We need the sliding half of a table leg, with a caster below it. Datum is its lower end. The outer tube has a 67 mm bore, and its mouth stands 22.6 mm up at the lowest setting and 276.6 at the highest, in ten steps of 25.4. Two 10 mm pins cross it at 92 and 142.8 mm above the mouth, or, a quarter turn round, at 117.4 and 168.2. Clamp screws press at 20 and 180. At the lowest setting your top end stops against a plug 450 mm above the mouth.

A 57.7 mm plug, 50 long, fills the foot, and the caster's stem reaches 87 mm up inside. The leg carries 4.5 kN, and 460 N m where it leaves the outer tube. It is powder coated. Make 6,000 a year.

Adding the two lowest figures gives the length: 22.6 + 450 = 472.6 mm. At full height 196 mm is still inside, so the upper clamp screw bears 16 mm below the top end.

It is cold-drawn S235, 66 mm outside with a 4 mm wall. The bore of 58 takes the foot plug, and 1 mm is left outside for coating and sliding.

I drill one row of eleven 11 mm holes through both walls: at 140, then every 25.4 from 190.8 to 419.4. At the lowest setting and the third the tube is turned a quarter to meet the other pair of pin holes, which saves holes at 114.6 and 165.4. All of them clear the caster's stem.

If one pin takes all the load, the hole's edge sees 4,500 / (2 x 10 x 4) = 56 N/mm². Bending gives about 52 across a hole. Both ends are chamfered 1.5 mm.

The part in FreeCAD (millimetres):

```python
"""Lower tube."""

import FreeCAD as App
import Part
from FreeCAD import Vector

INCH = 25.4
HEIGHT = 1006  # floor to working surface, as set
PLATE_T = 16
SEAT_H = 23
TUBE_H = 100
CONNECTOR_T = 20
UPPER_L = 474
LOWER_D = 66
TUBE_LEAD = 1.5
LOWER_WALL = 4
TOP_PLUG_L = 22
TOP_PLUG_SUNK = 2  # below the outer tube's top rim
STEP, STEPS_DOWN, STEPS_UP = INCH, 6, 4  # height steps left below and above this setting
PIN_UP, PIN_PITCH, PIN_HOLE = 92, 2 * STEP, 11
FOOT_Z = 198
SEAT_TOP = HEIGHT - PLATE_T
FRAME_Z = SEAT_TOP - SEAT_H - TUBE_H
LEG_TOP = FRAME_Z - CONNECTOR_T
UPPER_Z, TOP_PLUG_Z = LEG_TOP - UPPER_L, LEG_TOP - TOP_PLUG_SUNK
LOWER_L = round(TOP_PLUG_Z - TOP_PLUG_L - STEPS_DOWN * STEP - FOOT_Z, 1)  # meets the top plug at the lowest step
PIN_LEVELS = [PIN_UP, PIN_UP + PIN_PITCH]
SPARE_LEVELS = [z + STEP for z in PIN_LEVELS]  # a quarter turn round and one step up
FIRST_HOLE = UPPER_Z + SPARE_LEVELS[0] - STEPS_DOWN * STEP - FOOT_Z
STEP_LEVELS = [FIRST_HOLE] + [FIRST_HOLE + PIN_PITCH + n * STEP for n in range(STEPS_DOWN + STEPS_UP)]

tube = Part.makeCylinder(LOWER_D / 2, LOWER_L)
rims = [e for e in tube.Edges if e.BoundBox.ZLength < 0.01]
tube = tube.makeChamfer(TUBE_LEAD, rims)  # both ends; the top one leads into the outer tube

bore = Part.makeCylinder(LOWER_D / 2 - LOWER_WALL, LOWER_L + 2, Vector(0, 0, -1))
tube = tube.cut(bore)

for z in STEP_LEVELS:
    hole = Part.makeCylinder(PIN_HOLE / 2, LOWER_D + 2, Vector(-LOWER_D / 2 - 1, 0, z), Vector(1, 0, 0))
    tube = tube.cut(hole)

result = tube
Part.show(result)
```
